In a toy spider this lid closes the chassis, holds the tops of eight swinging legs and carries the cell. Take x from the centre line, y tailward from the middle of the leg rows and z from the floor. Leg pins of 1.5 mm with 3 mm heads stand at x ±33, y ±6 and ±18; the leg roots reach z 24.3, and their 5.4 mm wide tails run inward above z 22 to x 20.8, swinging 1.6 mm each way. Under them, bars at x ±22.2 and ±25.2 slide with their tops at z 21.55. Chassis posts of 3.4 mm end at (±17.4,−16,22), for 1.7 mm screws; a tower, 6.2 mm wide, at (0,−1.6,25.6) takes the rear shell's front screw. Gearboxes at x ±11.5 must be held down at z 22, y 1.5 to 12. The cell is 32 × 20 × 7 mm, its leads run forward, and warm fan air must get past it and out between the legs. A child may press a leg with 3.7 N, 66 mm from its pin, or the shell with 50 N. 200,000 are needed yearly.

The legs set the shape: eight lugs 2.8 mm thick, with 1.7 mm bores, stand 0.2 mm above the roots. Each has a rib 2.2 mm wide that runs 8.5 mm inward over the tail, so a leg pressed down at its claw bears on the rib and not on the pin alone. To leave the ribs whole, the vents end at x ±24.4, and still open 96 mm² to the air. Vents out to x ±26.3 would cut the ribs at y 18 back to 6.7 mm, and take about half the width of the last 1.8 mm of those at y 6. The rearmost tails would then press with 3.7 × 66 / 6.7 = 36 N instead of 3.7 × 66 / 8.5 = 29 N. Even so, they press right at the edge of a vent.

It is moulded in ABS and parted at the lugs' underside, with a 1 mm skin. The cell lies in a sunk tray whose underside, at z 22, also holds the gearboxes down. Feet beside the tails end at z 21.8. They keep the sliding bars in place, 0.25 mm above them, and stop a leg that is pushed too far. Only the front tails have no foot ahead of them: a front leg pushed tailward comes to rest against the leg behind it.

Leads are laid into open slots from above, so no plug has to be threaded. Four vents beside the tray let the air through. Both deck screws sit in wells, whose undersides drop 1.3 mm over the chassis posts and centre the deck before it is screwed down.

The part in build123d (millimetres):

```python
"""Deck."""

import math
from bisect import bisect
from build123d import *

WALL = 1.0
DRAFT = 1.0
CORNER_R, RIB_ROOT_R = 0.45, 0.35  # inside corners between walls, and at the ribs under the deck
SIDES = (1, -1)  # left, right
PIN_X = 33
PIN_PITCH = 12
PIN_YS = [(k - 1.5) * PIN_PITCH for k in range(4)]
PIN_BORE = 1.7
ROOT_Z = 22
ROOT_T = 2.3
LUG_R, LUG_LONG, LUG_RIB, LUG_TOP, LUG_PLAY = 2.1, 8.5, 2.2, 27.3, 0.2
FOOT_Z = 11
BASE_WALL = 0.9
SCREW_CLEAR = 1.9
BOSS_R = 1.7
WELL_R = 2.2  # the deck's screws sit in wells that are open above, and take a driver with its sleeve
SEAT_PLAY, SEAT_DEEP = 0.08, 1.3  # head, abdomen, deck and fan frame drop into seats so deep before their screws are driven
DECK = [(0, -20.5), (27.3, -20.5), (27.3, -1), (29, 4), (31, 11), (31, 23), (28, 26.7), (0, 26.7)]
DECK_Z = ROOT_Z + ROOT_T + LUG_PLAY
DECK_TOP = 26.6
DECK_SCREW, DECK_SEAT = (17.4, -16), 22
DECK_WINDOW = (25, 11.5, -12.3)  # width, length and middle, under the head
LEAD_SLOT_XS, LEAD_SLOT_YS = (4.4, 9.4), (-10, 1.5)  # the leads are laid into these from above
TONGUE_RIB_Z = 22.6  # two ribs between the slots carry the abdomen's front post
DECK_VENT_XS, DECK_VENT_YS = (20.3, 24.4), ((6, 10.4), (13.6, 22.6))  # under the abdomen, just short of the lugs' ribs
TRAY_X, TRAY_YS, TRAY_Z = 18, (4.6, 25.7), 23  # the cell's tray
ABDOMEN_POSTS = [(0, -1.6, DECK_TOP), (32, 41, FOOT_Z), (-32, 41, FOOT_Z)]
COMB_XS = (20.3, 27.3)
COMB_TOP = ROOT_Z - LUG_PLAY
FEET = [(-12, 1.8), (0, 1.8), (12, 1.8), (24.6, 2.4)]  # of the deck, between the tails: y, thickness
CELL = (32, 20, 7)


def both(half):
    """The whole outline of which half is the left side."""
    return [*half, *((-x, y) for x, y in reversed(half) if x)]


def outline(points):
    """A face in the XY plane that looks up."""
    turn = sum(a[0] * b[1] - a[1] * b[0] for a, b in zip(points, [*points[1:], points[0]]))
    return Face(Wire.make_polygon(points if turn > 0 else points[::-1]))


def inset(points, by):
    """The polygon with every side moved in by that much."""
    way = 1 if sum(a[0] * b[1] - a[1] * b[0] for a, b in zip(points, [*points[1:], points[0]])) > 0 else -1
    corners = []
    for a, b, c in zip([points[-1], *points], points, [*points[1:], points[0]]):
        m, n = (Vector(p[1] - q[1], q[0] - p[0]).normalized() * way for p, q in ((a, b), (b, c)))
        step = (m + n) * (by / (1 + m.dot(n)))
        corners.append((b[0] + step.X, b[1] + step.Y))
    return corners


def prism(points, z0=0, z1=60, draft=0):
    """An upright prism from z0 to z1, which narrows toward z1 by the draft."""
    far = inset(points, abs(z1 - z0) * math.tan(math.radians(draft)))
    if not draft:
        return Solid.extrude(Pos(0, 0, z0) * outline(points), (0, 0, z1 - z0))
    ring = [[(*p, z0) for p in points], [(*p, z1) for p in far]]
    walls = [Face(Wire.make_polygon([ring[0][k - 1], ring[0][k], ring[1][k], ring[1][k - 1]])) for k in range(len(points))]
    return Solid(Shell([*walls, *(Face(Wire.make_polygon(r)) for r in ring)]))


def slab(x0, x1, y0, y1, z0, z1, draft=0):
    return prism([(x0, y0), (x1, y0), (x1, y1), (x0, y1)], z0, z1, draft)


def post(x, y, r, z0, z1, draft=DRAFT):
    """A round post of radius r at z1, which widens toward z0 by the draft."""
    plane = Plane((x, y, z0), x_dir=(1, 0, 0), z_dir=(0, 0, 1 if z1 > z0 else -1))
    wide = r + abs(z1 - z0) * math.tan(math.radians(draft))
    return Solid.make_cone(wide, r, abs(z1 - z0), plane) if draft else Solid.make_cylinder(r, abs(z1 - z0), plane)


def rounded(solid, r, z):
    """The solid with every edge rounded but those that lie at the level z."""
    return solid.fillet(r, [edge for edge in solid.edges() if abs(edge.center().Z - z) > 0.01])


def level_edges(part, z):
    return part.edges().filter_by(Plane.XY).filter_by_position(Axis.Z, z - 0.01, z + 0.01)


def bore(r, z0, z1, lead=0.25):
    """A hole along z whose mouth, at z0, has a lead-in."""
    with BuildPart() as hole:
        with BuildSketch(Plane.XZ):
            Polygon((0, z0), (r + min(lead, 0.25), z0), (r, z0 + math.copysign(lead, z1 - z0)), (r, z1), (0, z1), align=None)
        revolve(axis=Axis.Z)
    return hole.part


def between(rows, knots, at):
    """The row at a place on smooth curves that pass through the rows at their knots and never overshoot them."""
    k = min(max(bisect(knots, at) - 1, 0), len(rows) - 2)
    rate = lambda i: [(b - a) / (knots[i + 1] - knots[i]) for a, b in zip(rows[i], rows[i + 1])]
    slope = lambda i: [2 * p * q / (p + q) if p * q > 0 else 0 for p, q in zip(rate(max(i - 1, 0)), rate(min(i, len(rows) - 2)))]
    h = knots[k + 1] - knots[k]
    t = (at - knots[k]) / h
    return [(1 + 2 * t) * (1 - t) ** 2 * a + t * (1 - t) ** 2 * h * p + t * t * (3 - 2 * t) * b + t * t * (t - 1) * h * q for a, b, p, q in zip(rows[k], rows[k + 1], slope(k), slope(k + 1))]


def hide(a, b):
    """The wrinkles of a hide, between -1 and 1."""
    return math.sin(a + 1.2 * math.sin(0.6 * b + 0.4 * a)) * math.sin(b + 1.3 * math.sin(0.7 * a))


def fade(value, start, end):
    """Rises smoothly from 0 at start to 1 at end."""
    t = min(max((value - start) / (end - start), 0), 1)
    return t * t * (3 - 2 * t)


def patch(top, points, step, z0):
    """A prism from z0 up to a sculpted skin whose height is top(x, y)."""
    xs, ys = zip(*points)
    x0, x1, y0, y1 = min(xs) - 1, max(xs) + 1, min(ys) - 1, max(ys) + 1
    across, along = round((x1 - x0) / step), round((y1 - y0) / step)
    sections = []
    for y in (y0 + (y1 - y0) * k / along for k in range(along + 1)):
        skin = [Vector(x, y, top(x, y)) for x in (x0 + (x1 - x0) * k / across for k in range(across + 1))]
        sides = Wire.make_polygon([skin[-1], (x1, y, 0), (x0, y, 0), skin[0]], close=False)
        sections.append(Wire([Edge.make_spline(skin, parameters=list(range(across + 1))), *sides.edges()]))
    return Solid.make_loft(sections) & prism(points, z0)


def post_seat(x, y, z, way):
    """The hollow that takes a post whose end lies at z; it opens up (1) or down (-1), with a lead-in."""
    with BuildPart() as hollow:
        with BuildSketch(Plane.XZ):
            r = BOSS_R + SEAT_PLAY
            Polygon((0, z), (r, z), (r + 0.02, z + way * (SEAT_DEEP - 0.6)), (r + 0.5, z + way * SEAT_DEEP), (0, z + way * SEAT_DEEP), align=None)
        revolve(axis=Axis.Z)
    return Pos(x, y) * hollow.part


def deck_skin(x, y):
    """The deck is folded where it shows, between the head and the abdomen, and falls away at its edge."""
    edge = between([(p[0],) for p in DECK[1:6]], [p[1] for p in DECK[1:6]], min(max(y, DECK[1][1]), DECK[5][1]))[0]
    shown = fade(abs(x), 7, 11) * fade(y, -13, -10) * (1 - fade(y - 0.5 * max(abs(x) - 20, 0), 1, 3.5))
    return DECK_TOP + 0.36 * shown * (1 + hide(0.9 * abs(x) + 0.5 * y, 1.3 * y)) - 0.8 * fade(abs(x), edge - 2, edge + 0.5)


def deck_tray(by=0):
    top = DECK_TOP + 1 - 1.5 * by
    return rounded(slab(-TRAY_X - by, TRAY_X + by, TRAY_YS[0] - by, TRAY_YS[1] + by, TRAY_Z - by, top, -DRAFT), CORNER_R + by, top)


def deck_underside():
    """What hangs under the deck, with rounded roots: the cell's tray, the feet that keep the bars in their guides and stop the legs, the ribs and the screw wells."""
    ceiling, edge = DECK_TOP - WALL, LEAD_SLOT_XS[0] - 0.1
    with BuildPart() as under:
        add(slab(-40, 40, -40, 40, ceiling, ceiling + 0.1))
        add(deck_tray(WALL))
        for side in SIDES:
            add([slab(side * COMB_XS[0], side * (COMB_XS[1] - 1), y - t / 2, y + t / 2, DECK_TOP - 0.7, COMB_TOP, DRAFT) for y, t in FEET])
            add([slab(side * (PIN_X - LUG_LONG), side * PIN_X, y - LUG_RIB / 2, y + LUG_RIB / 2, DECK_Z, ceiling) for y in PIN_YS])
            add(slab(side * (edge - 1.05), side * edge, ABDOMEN_POSTS[0][1] - 3, TRAY_YS[0] - WALL / 2, DECK_TOP - 0.7, TONGUE_RIB_Z, DRAFT))
            add(post(side * DECK_SCREW[0], DECK_SCREW[1], WELL_R + BASE_WALL, DECK_TOP - 0.4, DECK_SEAT - SEAT_DEEP))
        face = under.faces().filter_by(Plane.XY).filter_by_position(Axis.Z, ceiling - 0.01, ceiling + 0.01)[0]
        fillet([root for wire in face.inner_wires() for root in wire.edges()], RIB_ROOT_R)
    return under.part & prism(inset(both(DECK), 0.05), 0, DECK_TOP - 0.4)


with BuildPart() as deck:
    add(patch(deck_skin, both(DECK), 1, DECK_Z))
    hollow = prism(inset(both(DECK), 1.4), DECK_Z, DECK_TOP - WALL)
    add(hollow.fillet(CORNER_R, level_edges(hollow, DECK_TOP - WALL)), mode=Mode.SUBTRACT)
    with BuildSketch(Plane.XY.offset(DECK_Z)):
        for side in SIDES:
            for y in PIN_YS:
                with Locations((side * PIN_X, y)):
                    Circle(LUG_R)
                with Locations((side * (PIN_X - LUG_LONG / 2), y)):
                    Rectangle(LUG_LONG, LUG_RIB)
    extrude(amount=LUG_TOP - DECK_Z)
    add([Pos(side * PIN_X, y) * bore(PIN_BORE / 2, LUG_TOP, DECK_Z) for side in SIDES for y in PIN_YS], mode=Mode.SUBTRACT)
    add(deck_underside())
    add(deck_tray(), mode=Mode.SUBTRACT)
    add([slab(side * (CELL[1] / 2 + 0.3), side * (TRAY_X - 1), TRAY_YS[0] + 2, TRAY_YS[1] - 2, TRAY_Z - WALL, TRAY_Z) for side in SIDES], mode=Mode.SUBTRACT)
    for x, y in ((side * DECK_SCREW[0], DECK_SCREW[1]) for side in SIDES):
        add([post(x, y, WELL_R, DECK_TOP + 1, DECK_SEAT + WALL), post(x, y, SCREW_CLEAR / 2, DECK_SEAT, DECK_TOP, 0), post_seat(x, y, DECK_SEAT, -1)], mode=Mode.SUBTRACT)
    with BuildSketch(Plane.XY.offset(DECK_Z)):
        with Locations((0, DECK_WINDOW[2])):
            RectangleRounded(*DECK_WINDOW[:2], 2)
        for xs, ys in ((LEAD_SLOT_XS, LEAD_SLOT_YS), *((DECK_VENT_XS, ys) for ys in DECK_VENT_YS)):
            with Locations(*((side * sum(xs) / 2, sum(ys) / 2) for side in SIDES)):
                RectangleRounded(xs[1] - xs[0], ys[1] - ys[0], 2)
    extrude(amount=LUG_TOP - DECK_Z, mode=Mode.SUBTRACT)
    add(post(*ABDOMEN_POSTS[0][:2], SCREW_CLEAR / 2, DECK_Z, DECK_TOP + 1, 0), mode=Mode.SUBTRACT)

result = deck.part
```
